The job is to sweep an empty 15 g can off its mark, 90 mm from a servo's axis. The part rides on a disc, 28 mm across and 3 mm thick. From the disc's centre at its underside, 2.8 mm holes lie at (0, 6.6), (6.2, -0.5), (10.7, -3), (10.7, 1.5) and (-1, 11).

Keep the disc's 6 mm bore open, and clear two screw heads, 4.2 mm across, at ±(7.8, 7.8). Below the disc, the horn's arms run out along the diagonals. A distance sensor looks forward 32 mm above the datum; stay below 25.

The can resists with 0.15 N and is met at 125 degrees/s at most. If a child grabs the pusher, it must give way before the servo's gears, which stand 1.1 N m. A teacher should be able to put it right by hand. 300 a year, used indoors.

A part that must yield to a hand yet push a can wants a soft metal, so I use 1.6 mm solid copper wire, half-hard. The can's 0.15 N acts 84 mm from the last hole in the disc: 12.6 N mm on 0.40 mm³ is about 31 MPa. Half-hard copper yields near 200 MPa. A grab bends the wire right over at some 1.6 N on the hook. That is 0.15 N m at the servo, a small fraction of the gears' 1.1 N m, and the wire can be straightened by hand.

Meeting the can at full speed is too much for annealed wire, which yields near 70 MPa. At 125 degrees/s the hook moves at 0.2 m/s, and the wire's stiffness there is about 0.19 N/mm, so the 15 g can adds a blow of some 0.33 N. Together with the 0.15 N that is 0.48 N, or about 100 MPa. Annealed wire would be 30 MPa past yield and keep a slight bend; half-hard wire is at half its yield and springs back.

One end is laced through the five holes and once round the rim, with three strands across the top. The strands miss the bore and the screw heads, and the turns underneath lie between the horn's arms. These bends have radii of 1.6 and 3 mm. The tighter one is that of a wire wound round a pin of its own thickness, which half-hard copper takes without cracking.

Outside the disc the wire runs out, then curls back in a hook with 15 mm bends that won't catch on the can. The hook rises to 20 mm, under the sensor's view. The last lacing bends are made as the wire goes through. Installation wire is annealed, so this wire is bought bare. I ask the designer of its PVC sleeve for tubing of 1.6 x 3.2 mm, pushed on before the hook is bent.

The model, in CadQuery:

```python
"""Arm wire."""

from math import tan
import cadquery as cq

PLY = 3
WIRE_D = 1.6  # half-hard copper: annealed wire would keep a bend from meeting the can
LACE_GAP = 0.05
LACE_R, ARCH_R, SLEEVE_R, HOOK_R = WIRE_D, 3, 6, 15
LACE_UNDER, LACE_OVER, ARCH_Z = -WIRE_D / 2 - LACE_GAP, PLY + WIRE_D / 2 + LACE_GAP, 4.5
LACE_HOLES = [(0, 6.6), (6.2, -0.5), (10.7, -3), (10.7, 1.5), (-1, 11)]
LACE_END = (2.2, 8.8)
LACE_RIM = (13, -8.1)
ARM_HOOK = [((-8.5, 16.6, LACE_UNDER), SLEEVE_R), ((-26, 16.6, LACE_UNDER), HOOK_R), ((-73, 15.5, 3), HOOK_R), ((-91, 37, 13.5), HOOK_R), ((-61, 51, 20), 0)]  # corners, and the radius at each


def stitch(up, down, z=LACE_OVER, radius=LACE_R):
    """The corners of one strand: up at one place, over the disc, and down at the other."""
    return [((*up, LACE_UNDER), LACE_R), ((*up, z), radius), ((*down, z), radius), ((*down, LACE_UNDER), LACE_R)]


def arm_path():
    """The wire's centre line, straights and bends by turns, from the laced end to the tip of the hook."""
    bends = [*stitch(*LACE_HOLES[:2]), *stitch(LACE_RIM, LACE_HOLES[2]), *stitch(*LACE_HOLES[3:], ARCH_Z, ARCH_R), *ARM_HOOK]
    here, edges = cq.Vector(*LACE_END, LACE_UNDER), []
    for (corner, radius), (following, _) in zip(bends, bends[1:]):
        corner = cq.Vector(corner)
        before, after = (corner - here).normalized(), (cq.Vector(following) - corner).normalized()
        setback = radius * tan(before.getAngle(after) / 2)
        start, stop = corner - before * setback, corner + after * setback
        edges += [cq.Edge.makeLine(here, start), cq.Edge.makeTangentArc(start, before, stop)]
        here = stop
    return [*edges, cq.Edge.makeLine(here, cq.Vector(ARM_HOOK[-1][0]))]


edges = arm_path()
outside = WIRE_D

result = (
    cq.Workplane(cq.Plane(origin=edges[0].startPoint(), normal=edges[0].tangentAt(0)))
    .circle(outside / 2)
    .sweep(cq.Wire.assembleEdges(edges), transition="transformed")
)
```
